A sumo robot's battery is changed from below, through an opening that needs a removable closure.

1. The opening is 70.8 x 23.3 mm with 5.4 mm corners, in a bottom plate 2.28 mm thick. Datum: its centre, on the plate's upper face.
2. Above the plate lies a steel deck with M3 threads at x = ±30 mm, and an opening 45.8 mm long for the battery.
3. The battery, 44 x 20 mm and 28 g, rests on the closure, level with the plate's upper face.
4. An opponent's blade may slide along underneath and press up with 15 N. Nothing may stand below the bottom plate.
5. The opening's edges carry 0.06 mm of paint.
6. It opens with a screwdriver. Weight low down is welcome.
7. Build rate: 120 a year.

The door has to end flush with the bottom plate, so it is cut from the same 2.28 mm mild steel. That adds about 27 g low in the robot. At 15 N in the middle of the 60 mm between its screws, the bending stress is only 225 N mm / 19.5 mm³ = 12 MPa.

It measures 70 x 22.5 mm with 5 mm corners. The 0.4 mm of play all round shrinks to 0.28 mm once both edges are powder-coated. The ends reach past the deck's opening and bear on the deck, where two M3 screws hold them. Their countersinks are 6.6 mm wide, so standard heads lie 0.15 mm below the surface and a blade slides past.

Laser cutting and a drilling jig need no other tooling.

CAD program (FreeCAD, mm):

```python
"""Battery door. The centre of the plate's opening lies at y = -32 here; the upper face is z = 0."""

import FreeCAD as App
import Part
from FreeCAD import Vector

PLATE = 2.28  # 13 gauge
M3_CLEAR = 3.4
BATTERY_W = 20
BATTERY_Y = -32
PAD_FITTED = 0.75
CRADLE_W = BATTERY_W + 2 * PAD_FITTED
CRADLE_LEAD_IN = 0.5
BAY_W = CRADLE_W + 2 * CRADLE_LEAD_IN
DOOR_L = 70
DOOR_R = 5
DOOR_SINK = 6.6
DOOR_SCREWS = [(s * 30, BATTERY_Y) for s in (1, -1)]


door = Part.makeBox(DOOR_L, BAY_W, PLATE, Vector(-DOOR_L / 2, BATTERY_Y - BAY_W / 2, -PLATE))
door = door.makeFillet(DOOR_R, [e for e in door.Edges if e.BoundBox.ZLength > PLATE / 2])

for x, y in DOOR_SCREWS:
    base = Vector(x, y, -PLATE)
    door = door.cut(Part.makeCylinder(M3_CLEAR / 2, PLATE, base))
    # 90 degree countersink, open at the lower face
    door = door.cut(Part.makeCone(DOOR_SINK / 2, 0, DOOR_SINK / 2, base))

result = door
Part.show(result)
```
